- A robot hand's thumb swings through 85°, and its electric lead loops from the thumb into the palm. This part holds the palm end of the loop, so that the bending doesn't reach the plug.
- Mounting: a flat metal face with two M2 threads, 8 mm apart. The first thread is the datum.
- The lead is a sleeved bundle 2.4 mm across. It passes square to the face, 10 mm from the datum on the line of the threads, on the side away from the second thread.
- The metal face ends 5 mm from the datum on that side.
- For service the lead must come out with its plug on, so it can't be threaded through a closed hole.
- It must not be chafed.
- Dry, indoors. 200 a year.

The plug rules out a closed eye, so the lead has to enter from the side. I use a flat bar with a 2.1 mm eye and a 1.4 mm slit from its end. The soft bundle is pressed through the slit and can't fall back out.

Acetal is smooth against the sleeve, and its jaws, 1.95 mm high beside the eye, can give a little. At 3 mm thick it surrounds a useful length of lead, and the 2 mm between the rounded rims grip it: the eye squeezes the bundle by 0.3 mm. In an eye just as wide as the bundle, a pull on the loop could slide the lead and reach the plug.

All but the rounding of the rims lies in one outline, so it is laser-cut from sheet. That leaves the rims of the eye and the slit square, and the lead would chafe on them as the thumb swings. So they are rounded to 0.5 mm on both faces after cutting. The two corners where the slit meets the eye have the same radius, in the outline.

The bar is 24.5 × 6 mm with rounded corners. Two 2.3 mm holes take the M2 screws, and two screws stop it turning when the loop pulls. The eye end overhangs the metal by 8 mm, which brings the jaw to the lead.

The model, in build123d:

```python
"""Lead clip. The thumb's lead is pressed sideways into its eye.

The datum, the first thread, is at x = 0, y = 110.5; the eye lies from it towards -X.
"""

from build123d import *

CLIP_SCREWS, CLIP_EYE, CLIP_T, LEAD_D = [(0, 110.5), (8, 110.5)], (-10, 110.5), 3, 2.4
CLIP_GRIP, CLIP_RIM = 0.3, 0.5  # by how much the eye squeezes the lead; rounding where the lead touches


def outline(*corners):
    """A face through corners (a, b) or (a, b, radius)."""
    points = [c[:2] for c in corners]
    turn = sum(a[0] * b[1] - a[1] * b[0] for a, b in zip(points, points[1:] + points[:1]))
    with BuildSketch() as sketch:
        Polygon(*(points if turn > 0 else points[::-1]), align=None)
        for a, b, *radius in corners:
            if radius:
                fillet(sketch.vertices().sort_by_distance((a, b, 0))[0], radius[0])
    return sketch.sketch


def discs(d, *centres):
    with BuildSketch() as sketch:
        with Locations(*(centres or [(0, 0)])):
            Circle(d / 2)
    return sketch.sketch


def along_z(sketch, a, b, mode=Mode.ADD):
    """Extrudes a plan (x, y) from z = a to b."""
    return extrude(Plane.XY.offset(min(a, b)) * sketch, abs(b - a), dir=(0, 0, 1), mode=mode)


def box(a0, b0, a1, b1, radius=0):
    return outline(*[(a, b, radius) if radius else (a, b) for a, b in ((a0, b0), (a1, b0), (a1, b1), (a0, b1))])


CUT = Mode.SUBTRACT


def clip_outline():
    with BuildSketch() as sketch:
        add(box(CLIP_EYE[0] - 3, CLIP_EYE[1] - 3, CLIP_SCREWS[1][0] + 3.5, CLIP_EYE[1] + 3, 1.5))  # leaves the slit's rounding a flat end to run out on
        add(discs(LEAD_D - CLIP_GRIP, CLIP_EYE), mode=CUT)
        add(box(CLIP_EYE[0] - 4, CLIP_EYE[1] - 0.7, CLIP_EYE[0], CLIP_EYE[1] + 0.7), mode=CUT)
        add(discs(2.3, *CLIP_SCREWS), mode=CUT)
    return sketch.sketch


with BuildPart() as part:
    along_z(clip_outline(), 0, CLIP_T)
    # the rims of eye and slit, and the corners where the two meet
    fillet(part.edges().filter_by(lambda e: abs((e @ 0.5).X - CLIP_EYE[0]) < 2.5 and abs((e @ 0.5).Y - CLIP_EYE[1]) < 1), CLIP_RIM)

result = part.part
```
